- Fixed end stop for a robot's elbow. Two rubber buffers on the moving forearm, 25 mm across, hit it at opposite ends of the travel and from different directions.
- It stands on a machined pad on an aluminium casting, 138 mm from the elbow's axis. The pad can take a recess and one M10 thread, 20 mm deep.
- Either buffer must touch when its face is 13 mm from the stop's middle.
- The buffers' centres pass 14 mm above the pad.
- Peak elbow torque is 1,250 N m. The line of a buffer's push passes the elbow's axis at 131 mm at one end of the travel and 138 mm at the other.
- Must be replaceable after a crash. 40 a year.

Buffers that arrive from two directions and must both touch at 13 mm ask for a round stop of 26 mm diameter, which needs no clocking. That makes it a turned part.

The motor's push is at most 1,250 / 0.131 = 9.5 kN, acting 14 mm above the pad, so 134 N m. With an 11 mm screw hole through it, the 26 mm section at the pad has a modulus of 1,670 mm³, which gives 80 MPa. C45 carries that easily and doesn't wear under the rubber.

The lower 8 mm sit in the casting's recess. They press it with 9,500 / (26 × 8) = 46 MPa on average and keep the side load off the screw, but not the tilt. About the recess's mid-depth the push tilts the peg with 9.5 × 18 = 171 N m. Over the edge of its foot, 12.5 mm out, that asks for 14 kN of clamping. An M10 screw of class 8.8, tightened to 50 N m, gives about 26 kN. The peg stands 20 mm proud. One M10 screw holds it, its head sunk 10 mm deep in an 18 mm counterbore, out of the buffers' way. Undoing that screw replaces the peg. A crash at speed can push harder than the motor does, so after one the screw is renewed too, and the recess is checked for dents.

CAD program (build123d, mm):

```python
"""Stop peg."""

import math
from build123d import *

LEAD_IN = 0.5
PEG_D = 26
PEG_H = 20
PEG_SEAT = 8


def polar(radius, angle):
    return radius * math.cos(math.radians(angle)), radius * math.sin(math.radians(angle))


def shifted(spots, u, v):
    return [(a + u, b + v) for a, b in spots]


def tangents(circles):
    """Start, middle and end of the arc that a band makes on each circle (x, y, r), counter-clockwise."""
    normals = [math.degrees(math.atan2(b[1] - a[1], b[0] - a[0]) - math.acos((a[2] - b[2]) / math.dist(a[:2], b[:2]))) for a, b in zip(circles, circles[1:] + circles[:1])]
    return [shifted([polar(r, normals[k - 1] + (normals[k] - normals[k - 1]) % 360 * f) for f in (0, 0.5, 1)], x, y) for k, (x, y, r) in enumerate(circles)]


def hull(circles, inset=0):
    arcs = tangents([(x, y, r - inset) for x, y, r in circles])
    return Face(Wire([e for k, arc in enumerate(arcs) for e in (Edge.make_line(arcs[k - 1][2], arc[0]), Edge.make_three_point_arc(*arc))]))


def outline(corners, radius=0):
    """A polygon, with its corners rounded."""
    area = sum(a[0] * b[1] - b[0] * a[1] for a, b in zip(corners, corners[1:] + corners[:1]))
    face = Face(Wire.make_polygon(corners if area > 0 else corners[::-1]))
    return face.fillet_2d(radius, face.vertices()) if radius else face


def span(u0, u1, v0, v1, radius=0):
    return outline([(u0, v0), (u1, v0), (u1, v1), (u0, v1)], radius)


def panel(width, height, radius=0):
    return span(-width / 2, width / 2, -height / 2, height / 2, radius)


def oblong(width, length):
    """Round-ended, along y."""
    return hull([(0, s * (length - width) / 2, width / 2) for s in (-1, 1)])


def turn(profile, place=Location(), mode=Mode.ADD):
    """Revolves (radius, z) corners about the z axis of place."""
    return add(place * Solid.revolve(Plane.XZ * outline(profile), 360, Axis.Z), mode=mode)


def tube(bore, d, z0, z1):
    return [(bore / 2, z0), (d / 2, z0), (d / 2, z1), (bore / 2, z1)]


def broken(profile, size=LEAD_IN):
    """A counter-clockwise turned profile with its square outside corners chamfered."""
    out = []
    for a, b, c in zip(profile[-1:] + profile[:-1], profile, profile[1:] + profile[:1]):
        u, v = (Vector(b) - Vector(a)).normalized(), (Vector(c) - Vector(b)).normalized()
        out += [(b[0] - u.X * size, b[1] - u.Y * size), (b[0] + v.X * size, b[1] + v.Y * size)] if b[0] and u.cross(v).Z > 0.999 else [b]
    return out


def cutter(cut):
    """What one feature takes away."""
    if cut.kind == "face" and isinstance(cut.d, tuple):
        return Solid.extrude(panel(*cut.d, 10), (0, 0, cut.over))
    if cut.kind == "keyseat":
        return Solid.extrude(Pos(0, 0, -cut.depth) * oblong(*cut.d), (0, 0, cut.depth + cut.over))
    if cut.kind == "spigot":
        r, far, h = cut.d[0] / 2, cut.d[1] / 2, cut.over
        profile = [(r, 0), (far, 0), (far, h), (r - LEAD_IN, h), (r, h - LEAD_IN)]
    elif cut.kind == "seat":
        profile = [(0, -cut.depth), (cut.d / 2, -cut.depth), (cut.d / 2, -LEAD_IN), (cut.d / 2 + LEAD_IN, 0), (0, 0)]
    elif cut.kind in ("tap", "ream"):
        core, full, deep = (cut.d - cut.pitch) / 2, *((cut.depth, cut.depth + 2 * cut.pitch) if cut.pitch else [cut.depth + 1] * 2)
        profile = list(dict.fromkeys([(0, -deep - core * math.tan(math.radians(20))), (core, -deep), (core, -full), (cut.d / 2, -full), (cut.d / 2, cut.over), (0, cut.over)]))
    else:
        profile = tube(0, cut.d, -cut.depth, cut.over)
    return Solid.revolve(Plane.XZ * outline(profile), 360, Axis.Z)


def machine(cuts):
    for cut in cuts:
        tool = cutter(cut)
        add([place * tool for place in cut.places], mode=Mode.SUBTRACT, clean=False)


STOP_PEG_PROFILE = broken([(5.5, -PEG_SEAT), (PEG_D / 2, -PEG_SEAT), (PEG_D / 2, PEG_H), (9, PEG_H), (9, PEG_H - 10), (5.5, PEG_H - 10)])
profile = STOP_PEG_PROFILE
cuts = ()

with BuildPart() as piece:
    turn(profile)
    machine(cuts)

result = piece.part
```
